Design the servo's output: gear, shaft and horn spline. Datum: its lower end, on the axis; mm.

A 6 x 10 x 2.5 bearing sits inside it at z 0 to 2.5, outer ring turning; another holds the shaft at z 8 to 10.5. A 6 x 0.8 O-ring seals at z 10.7 to 11.5. The driving pinion has 13 teeth, module 0.4, shift +0.3, at x -10.2, z 1.55 to 5.6; reduce by 38:13. Above it a wheel of radius 6.46 turns. A sensor insert, 5 across and 3 long, with a 1.5 key reaching radius 3, enters from below and lies at z 2.7 to 5.7.

The horn needs the 25-tooth spline, 5.9 across, from z 12.3 to 16.4, and an M3 screw. Travel ends at ±90° on fixed struts: faces at x -1.5, y ±4.9 to ±7.5, above z 5.6.

Loads: 0.95 N m, and 63 N sideways at z 14.4. Outdoors; 5,000 yearly.

Spline, stop lug and keyway are awkward to cut, so metal injection moulding forms them in stainless 420. The M3 hole is then tapped, the teeth hobbed, the piece hardened, and both bearing seats ground.

The gear has 38 teeth, with a shift of -0.3 to keep the centre distance, and is 3.8 mm wide for 0.95 / 0.0076 = 125 N. Its 12 mm hub leaves 1 mm round the lower bearing.

The collar is 6.8 mm across and clears the neighbouring wheel by 0.34 mm. The keyway lies under the stop lug, since elsewhere the collar would leave only about 0.3 mm at its corners.

The lug is 3 mm wide, so its flat sides meet the struts squarely at ±90°, on 1.6 x 2.0 mm. At stall that is 167 N, or about 52 MPa.

The journal is 5.992 mm, to slide into the upper bearing with hardly any play.

The part in build123d (millimetres):

```python
"""Output gear."""

import math
from build123d import *

LEAD_IN = 0.3
STAGE_4 = (0.4, 13, 38, 0.3, 0.01)
PRESSURE_ANGLE = 20
SEAT_GRIP = 0.008
SPLINE_D, SPLINE_TEETH, SPLINE_TOP, SPLINE_L, SPLINE_CHAMFER = 5.9, 25, 43.1, 4.5, 0.35
SPLINE_ROOT_D, SPLINE_TIP_W, SPLINE_ROOT_W = 5.4, 0.15, 0.08
HORN_SCREW_D = 3
HORN_SINK_D = 3.5
HORN_THREAD_L = 5.5
OUTPUT_Z, HUB_D, HUB_L, OUTPUT_T, COLLAR_D = 26.7, 12, 1.4, 3.8, 6.8
JOURNAL_PLAY = 0.008  # the journal (g5) slides into the upper bearing, and its O-ring passes the spline unstretched
LUG_R = 6.7
LUG_W = 3
LUG_H = 2.4
LUG_ROOT_R = 1
INSERT_D = 5
INSERT_L = 3
GATE_ROOM_D = 2.5
KEY_W = 1.5
KEY_R = 3
BEARING_BORE = 6
BEARING_D = 10
BEARING_W = 2.5
UPPER_BEARING_Z, END_PLAY, RING_RELIEF, RING_LAND = 34.7, 0.2, 0.2, 0.5


def wheel_of(stage):
    module, _, teeth, shift, backlash = stage
    return module, teeth, -shift, backlash


def tip_radius(gear):
    module, teeth, shift, _ = gear
    return module * (teeth / 2 + 1 + shift)


def root_radius(gear):
    return tip_radius(gear) - 2.25 * gear[0]


OUTPUT_L = SPLINE_TOP - OUTPUT_Z
GEAR_TOP = HUB_L + OUTPUT_T
JOURNAL_D = BEARING_BORE - JOURNAL_PLAY
SEAT_D = BEARING_D - SEAT_GRIP
COLLAR_TOP = UPPER_BEARING_Z - END_PLAY
INSERT_Z = BEARING_W + RING_RELIEF
UP = (Align.CENTER, Align.CENTER, Align.MIN)


def level(z):
    return Plane.XY.offset(z)


def polar(radius, angle):
    return radius * math.cos(angle), radius * math.sin(angle)


def half_tooth(gear, radius):
    """Half the angle that an involute tooth spans at a radius."""
    module, teeth, shift, backlash = gear
    pressure, pitch_r = math.radians(PRESSURE_ANGLE), module * teeth / 2
    rolled = math.acos(min(1, pitch_r * math.cos(pressure) / radius))
    thickness = module * (math.pi / 2 + 2 * shift * math.tan(pressure)) - backlash
    return thickness / (2 * pitch_r) + math.tan(pressure) - pressure - math.tan(rolled) + rolled


def gear_outline(gear):
    """Involute teeth with rounded roots, the first on +x."""
    module, teeth, _, _ = gear
    tip, root = tip_radius(gear), root_radius(gear)
    foot = max(root + 0.4 * module, module * teeth / 2 * math.cos(math.radians(PRESSURE_ANGLE)))
    step, wide, narrow = 2 * math.pi / teeth, half_tooth(gear, foot), half_tooth(gear, tip)
    with BuildLine(mode=Mode.PRIVATE) as tooth:
        for side in (-1, 1):
            ThreePointArc(*[polar(r, side * half_tooth(gear, r)) for r in (foot, 0.6 * foot + 0.4 * tip, tip)])
        ThreePointArc(polar(tip, -narrow), (tip, 0), polar(tip, narrow))
        ThreePointArc(polar(foot, wide), polar(root, step / 2), polar(foot, step - wide))
    with BuildSketch(mode=Mode.PRIVATE) as outline:
        make_face([edge.rotate(Axis.Z, 360 * k / teeth) for k in range(teeth) for edge in tooth.edges()])
    return outline.sketch


def spline_outline():
    """Straight-flanked teeth, the first on +x."""
    step, tip, root = 2 * math.pi / SPLINE_TEETH, SPLINE_TIP_W / SPLINE_D, SPLINE_ROOT_W / SPLINE_ROOT_D
    tooth = [(SPLINE_ROOT_D, root - step / 2), (SPLINE_D, -tip), (SPLINE_D, tip), (SPLINE_ROOT_D, step / 2 - root)]
    with BuildSketch(mode=Mode.PRIVATE) as outline:
        Polygon(*[polar(d / 2, k * step + angle) for k in range(SPLINE_TEETH) for d, angle in tooth], align=None)
    return outline.sketch


def lug_outline():
    """The collar, with the stop lug toward +x."""
    with BuildSketch(mode=Mode.PRIVATE) as outline:
        Rectangle(2 * LUG_R, LUG_W, align=(Align.MIN, Align.CENTER))
        Circle(LUG_R, mode=Mode.INTERSECT)
        Circle(COLLAR_D / 2)
        fillet(outline.vertices().filter_by_position(Axis.X, 0, COLLAR_D / 2, (False, False)), LUG_ROOT_R)
    return outline.sketch


journal, seat_d, seat_l = JOURNAL_D / 2, SEAT_D, BEARING_W
collar, spline = COLLAR_TOP - OUTPUT_Z, OUTPUT_L - SPLINE_L
with BuildPart(mode=Mode.PRIVATE) as serration:
    with BuildSketch(Plane.XZ):
        Polygon((0, spline), (SPLINE_D / 2 + SPLINE_CHAMFER, spline), (SPLINE_D / 2 + SPLINE_CHAMFER, OUTPUT_L - 2 * SPLINE_CHAMFER), (SPLINE_D / 2 - SPLINE_CHAMFER, OUTPUT_L), (0, OUTPUT_L), align=None)
    revolve(axis=Axis.Z)
    extrude(spline_outline(), OUTPUT_L, mode=Mode.INTERSECT)
with BuildPart() as shaft:
    with BuildSketch(level(HUB_L)):
        add(gear_outline(wheel_of(STAGE_4)))
    extrude(amount=OUTPUT_T)
    Cylinder(HUB_D / 2, HUB_L, align=UP)
    with BuildSketch(level(GEAR_TOP)):
        add(lug_outline())
    extrude(amount=LUG_H)
    # collar and journal; the spline runs out in the lead-in for the bearing and the O-ring
    with BuildSketch(Plane.XZ):
        Polygon((0, GEAR_TOP), (COLLAR_D / 2, GEAR_TOP), (COLLAR_D / 2, collar), (journal, collar), (journal, spline),
                (journal - SPLINE_CHAMFER, spline + SPLINE_CHAMFER), (0, spline + SPLINE_CHAMFER), align=None)
    revolve(axis=Axis.Z)
    add(serration.part)
    # bearing recess, relief over the inner ring, and the insert's pocket with room for its gate
    with BuildSketch(Plane.XZ):
        Polygon((0, 0), (seat_d / 2 + LEAD_IN, 0), (seat_d / 2, LEAD_IN), (seat_d / 2, seat_l), (seat_d / 2 - RING_LAND, seat_l), (seat_d / 2 - RING_LAND, INSERT_Z),
                (INSERT_D / 2, INSERT_Z), (INSERT_D / 2, INSERT_Z + INSERT_L), (GATE_ROOM_D / 2, INSERT_Z + INSERT_L), (0, INSERT_Z + INSERT_L + 0.3 * GATE_ROOM_D), align=None)
    revolve(axis=Axis.Z, mode=Mode.SUBTRACT)
    with Locations((0, 0, INSERT_Z)):
        Box(KEY_R, KEY_W, INSERT_L, align=(Align.MIN, Align.CENTER, Align.MIN), mode=Mode.SUBTRACT)
    with Locations((0, 0, OUTPUT_L)):
        CounterSinkHole(HORN_SCREW_D / 2, HORN_SINK_D / 2, HORN_THREAD_L, 90)

result = shaft.part
```
